- Top of a pipette's plunger button, where the thumb presses thousands of times. It also holds a clear lens in the middle.
- Datum: rim face of the knob below, 23 mm across.
- Knob's inside: an entry lip 19.2 mm in diameter and 0.45 mm deep, then a 20 mm groove from 0.6 to 1.3 mm deep.
- Lens: 8.5 mm across, with a 9.6 mm flange 0.9 mm thick. The flange's underside rests on a post 3.2 mm above the datum.
- Thumb load up to 100 N, anywhere on the top.
- Goes on by hand after calibration, without tools or glue.
- Steam at 121 °C, ethanol, gloved hands. 10,000 pieces a year.

This piece needs a smooth top and a snap that survives steam. Unfilled PP does both: it gives at the snap where a glass-filled grade might crack, and it moulds in its final colour.

The dome rises 5.3 mm from the rim to a hole 8.7 mm wide for the lens. Around the hole, a ledge 1.2 mm thick traps the lens flange against the knob's post, so the lens needs no fixing of its own.

Underneath, a skirt about 1 mm thick carries a bead 19.96 mm in diameter. It passes the 19.2 mm lip with 0.38 mm to spring on each side and opens out in the groove. Outside the skirt, the rim lies flat on the knob. Off-centre thumb loads pass through this face, about 110 mm² in area, so 100 N is only 0.9 MPa on average and the snap carries none of it.

The model, in build123d:

```python
"""Button cap, drawn upside down: z = 0 is the knob's rim face, and +Z points down into the knob."""

from build123d import *

PLAY = 0.2
KNOB_D = 23
DOME_H = 5.3
LENS_D = 8.5
KNOB_ROOM = 20
SNAP_H = 0.4
LENS_T = 2.1
LENS_FLANGE = (9.6, 0.9)

rim, lens, seat, bead = KNOB_D / 2 - 0.2, (LENS_D + PLAY) / 2, LENS_T - LENS_FLANGE[1] - DOME_H, KNOB_ROOM / 2 - 0.02
with BuildPart() as cap:
    with BuildSketch(Plane.XZ):
        with BuildLine():
            ThreePointArc((rim, 0), (8.4, -3.2), (lens, -DOME_H))
            Polyline((lens, -DOME_H), (lens, seat), (LENS_FLANGE[0] / 2 + 0.1, seat))
            ThreePointArc((LENS_FLANGE[0] / 2 + 0.1, seat), (7, -2.6), (8.6, -0.7))
            Polyline((8.6, -0.7), (8.6, 1.2), (bead - SNAP_H, 1.2), (bead, 0.8), (bead, 0.6), (bead - SNAP_H, 0.45), (bead - SNAP_H, 0), (rim, 0))  # snap bead
        make_face()
    revolve(axis=Axis.Z)

result = cap.part
```
